The base of a benchtop glue robot needs a deck and a front that carries the operator's controls. Datum: centreline, bench, and the front face of the bridge's uprights.

- It lies on a 470 mm wide frame, top at 133.5 mm, flanges 20 mm wide. Ledges also support the deck from 44 to 74 mm either side of centre.
- The bridge's uprights bolt flat against the frame's sides, from 0 to 80, and rise past the deck.
- A guide bed 80 mm wide stands up through the deck from -375 to 95.
- Two removable flush lids, each 164 x 435 mm, lie 62 to 226 mm off centre, from -390 to 45.
- Cover blocks bolt down with M4 at ±20, at -399 and 112.
- The rear panel at 123.5 takes M4 screws at ±100, 12 mm below the deck's top.
- Frame threads for its lower front edge: M4 at ±215, at -429, height 16.5.
- Controls: three 16 mm buttons, a 16 mm stop with a 25 mm mushroom, two 6 mm lamps, a 22 x 19 mm mains rocker, a nine-pin D socket.
- Front limit -480. Glue drips; needs earthing. 200 a year.

One bent sheet gives a deck and front without a seam between them for glue to enter. I use 1.5 mm steel, laser-cut and powder coated. Five bends form the slope, front band, step, plinth and bottom lip; a sixth turns down a 19 mm rear tab for the panel's screws. Bending starts at the lip and works inward.

The control panel leans 40 degrees from upright and is 61 mm long down the slope, enough for the stop's mushroom, and it faces an operator at the bench. The plinth is set back 19 mm, so the mains rocker and D socket sit under the nose, away from drips.

The bed and lid openings leave strips 20 mm wide between them and under 9 mm at the outer edges. Those would bend by themselves, but the ledges and frame flanges lie beneath. Clinch nuts give the thin sheet M4 threads for the cover blocks and rear panel. The bottom lip has an earth stud's hole.

The shell is 469 mm wide, which leaves 0.5 mm on each side between the uprights. At the frame's full 470 mm, 0.1 mm of powder coat and 0.1 mm of cutting tolerance could make each edge stand 0.2 mm proud and hold the uprights off the frame.

CAD program (build123d, mm):

```python
"""Base shell."""

import math
from build123d import *

PX = (1, 0, 0)
PY = (0, 1, 0)
NY = (0, -1, 0)
PZ = (0, 0, 1)
NZ = (0, 0, -1)
BOTH = (-1, 1)
SHEET = 1.52
THIN = 1.21
BEND_R = 1.5
RELIEF = 2
CLEAR = {3: 3.4, 4: 4.5, 6: 6.6}
CLINCH = {3: (4.2, 6.3, 1.5), 4: (5.4, 7.9, 2)}
HALF_W, FRONT_Y, REAR_Y = 235, -460, 125
EDGE_GAP = 0.5  # keeps the coated edges clear of the bridge's uprights
FOOT_H = 15
DECK_Z = 135
NOSE_Z, STEP_Z, PLINTH_Y, LIP = 88, 46, -441, 20
PANEL_LEAN = 40
PANEL_TOP_Y = FRONT_Y + (DECK_Z - NOSE_Z) * math.tan(math.radians(PANEL_LEAN))
BACK_Y = REAR_Y - SHEET
SHELL_LINE = [(BACK_Y, DECK_Z), (PANEL_TOP_Y, DECK_Z), (FRONT_Y, NOSE_Z), (FRONT_Y, STEP_Z), (PLINTH_Y, STEP_Z), (PLINTH_Y, FOOT_H), (PLINTH_Y + LIP, FOOT_H)]
SIDE_TOP_W = 20
CROSS_Y = (-330, -15)
LIP_SCREWS = [(s * 215, PLINTH_Y + 12, FOOT_H) for s in BOTH]
TAB_H = 19
REAR_TOP_SCREWS, REAR_LOW_SCREWS = ([(x, REAR_Y, z) for x in (-100, 100)] for z in (DECK_Z - 12, FOOT_H + 12))
LID_Y, LID_L, LID_SIDES, LID_R, LID_GAP = sum(CROSS_Y) / 2, 435, (62, 226), 3, 0.3  # flush lids over the electrics
PANEL_HOLE, LAMP_HOLE = 16.2, 6.2
*BUTTONS, STOP = [(81 + 38 * k, 29) for k in range(4)]
LAMPS = [(46, 18), (46, 39)]
ROCKER, ROCKER_CUT = (182, PLINTH_Y, 31), (22, 19)
D_SOCKET, D_CUT, D_SCREWS = (-187, PLINTH_Y, 26), (18, 10), 25
SHELL_EARTH = (135, PLINTH_Y + 12, FOOT_H)
MODULE_L = 2 * HALF_W
MODULE_W = 80
BED_Y = -140
Y_COVER_ENDS = (-405, 118)
END_BLOCK, END_BLOCK_SCREWS = (90, 10), 20
DOWN = (Align.CENTER, Align.CENTER, Align.MAX)
CUT = Mode.SUBTRACT


def facing(points, way):
    return [Location(Plane(point, z_dir=way)) for point in points]


def on_z(points, z):
    return [(x, y, z) for x, y in points]


def moved(point, way, by):
    return tuple(Vector(point) + Vector(way) * by)


def polar(radius, angle):
    """A point at an angle from upright."""
    return radius * math.sin(math.radians(angle)), radius * math.cos(math.radians(angle))


def across_x(x):
    """Sketch plane whose coordinates are y and z; it extrudes toward +X."""
    return Plane.YZ.offset(x)


def across_y(y):
    """Sketch plane whose coordinates are x and z; it extrudes toward -Y."""
    return Plane.XZ.offset(-y)


def across_z(z):
    return Plane.XY.offset(z)


def outline(corners):
    """A polygon whose corners (u, v, radius) are rounded where they have a radius."""
    with BuildSketch(mode=Mode.PRIVATE) as sketch:
        Polygon(*[corner[:2] for corner in corners], align=None)
        for u, v, radius in (corner for corner in corners if len(corner) > 2 and corner[2]):
            fillet(sketch.vertices().sort_by_distance((u, v, 0))[0], radius)
    return sketch.sketch


def prism(plane, corners, depth, mode=Mode.ADD):
    extrude(plane * outline(corners), depth, dir=plane.z_dir, mode=mode)


def pads(plane, centres, width, height, depth, radius=0, mode=Mode.ADD):
    with BuildSketch(plane, mode=Mode.PRIVATE) as sketch:
        with Locations(*centres):
            if radius * 2 >= min(width, height):
                SlotOverall(max(width, height), min(width, height), rotation=0 if width > height else 90)
            elif radius:
                RectangleRounded(width, height, radius)
            else:
                Rectangle(width, height)
    extrude(sketch.sketch, depth, dir=plane.z_dir, mode=mode)


def block(xs, ys, zs, mode=Mode.ADD):
    with Locations(tuple(sum(ends) / 2 for ends in (xs, ys, zs))):
        Box(*(abs(b - a) for a, b in (xs, ys, zs)), mode=mode)


def span(size, middle=0):
    return middle - size / 2, middle + size / 2


def drill(points, way, d, depth):
    """Holes in the face that looks along way."""
    with Locations(*facing(points, way)):
        Cylinder(d / 2, depth, align=DOWN, mode=CUT)


def beside(line, gap):
    """The line that runs at a gap to the left of another."""
    points = [Vector(p[0], p[1]) for p in line]
    lefts = [Vector(0, 0, 1).cross(b - a).normalized() for a, b in zip(points, points[1:])]
    shifts = [(a + b) / (1 + a.dot(b)) for a, b in zip([lefts[0], *lefts], [*lefts, lefts[-1]])]
    return [((p + s * gap).X, (p + s * gap).Y) for p, s in zip(points, shifts)]


def bent(plane, line, thickness, depth, radius=BEND_R):
    """Bent sheet that lies to the left of a line; a corner may name its own inside radius."""
    near, far = [p[:2] for p in line], beside(line, thickness)
    for k in range(1, len(line) - 1):
        (ax, ay), (bx, by), (cx, cy) = (p[:2] for p in line[k - 1:k + 2])
        inside = line[k][2] if len(line[k]) > 2 else radius
        left = (bx - ax) * (cy - by) > (by - ay) * (cx - bx)
        near[k] += (inside + thickness * left,)
        far[k] += (inside + thickness * (not left),)
    prism(plane, near + far[::-1], depth)


PANEL = Location(Plane((0, PANEL_TOP_Y, DECK_Z), x_dir=PX, z_dir=(0, *polar(1, PANEL_LEAN - 90))))
END_BLOCK_Y = [end - s * (THIN + END_BLOCK[1] / 2) for s, end in zip(BOTH, Y_COVER_ENDS)]
DECK_NUTS = [(s * END_BLOCK_SCREWS, y) for y in END_BLOCK_Y for s in BOTH]

tab, edge = HALF_W - SIDE_TOP_W - 3, BEND_R + SHEET
with BuildPart() as shell:
    bent(across_x(EDGE_GAP - HALF_W), SHELL_LINE, SHEET, 2 * (HALF_W - EDGE_GAP))
    # The rear tab takes the rear panel's upper screws
    pads(across_z(DECK_Z), [(s * (tab + RELIEF / 2), BACK_Y) for s in BOTH], RELIEF, 2 * (edge + RELIEF), -SHEET, RELIEF / 2, CUT)
    block(span(2 * tab), (BACK_Y - edge, BACK_Y), (DECK_Z - SHEET, DECK_Z), CUT)
    bent(across_x(-tab), [(BACK_Y, DECK_Z - TAB_H), (BACK_Y, DECK_Z), (BACK_Y - 10, DECK_Z)], SHEET, 2 * tab)
    drill([(x, BACK_Y, z) for x, _, z in REAR_TOP_SCREWS], PY, CLINCH[4][0], SHEET)
    # The guide bed stands up through this opening
    pads(across_z(DECK_Z), [(0, BED_Y)], MODULE_W + 3, MODULE_L + 3, -SHEET, 2, CUT)
    drill(on_z(DECK_NUTS, DECK_Z), PZ, CLINCH[4][0], SHEET)
    pads(across_z(DECK_Z), [(s * sum(LID_SIDES) / 2, LID_Y) for s in BOTH], LID_SIDES[1] - LID_SIDES[0] + 2 * LID_GAP, LID_L + 2 * LID_GAP, -SHEET, LID_R + LID_GAP, CUT)
    for spots, d in (([*BUTTONS, STOP], PANEL_HOLE), (LAMPS, LAMP_HOLE)):
        with Locations(*[PANEL * Pos(x, -down, 0) for x, down in spots]):
            Cylinder(d / 2, 4 * SHEET, mode=CUT)
    pads(across_y(PLINTH_Y), [ROCKER[::2]], *ROCKER_CUT, -SHEET, mode=CUT)
    pads(across_y(PLINTH_Y), [D_SOCKET[::2]], *D_CUT, -SHEET, 2, CUT)
    drill([moved(D_SOCKET, PX, s * D_SCREWS / 2) for s in BOTH], NY, 3.2, SHEET)
    drill(LIP_SCREWS, NZ, CLEAR[4], SHEET)
    drill([SHELL_EARTH], NZ, 4, SHEET)

result = shell.part
```
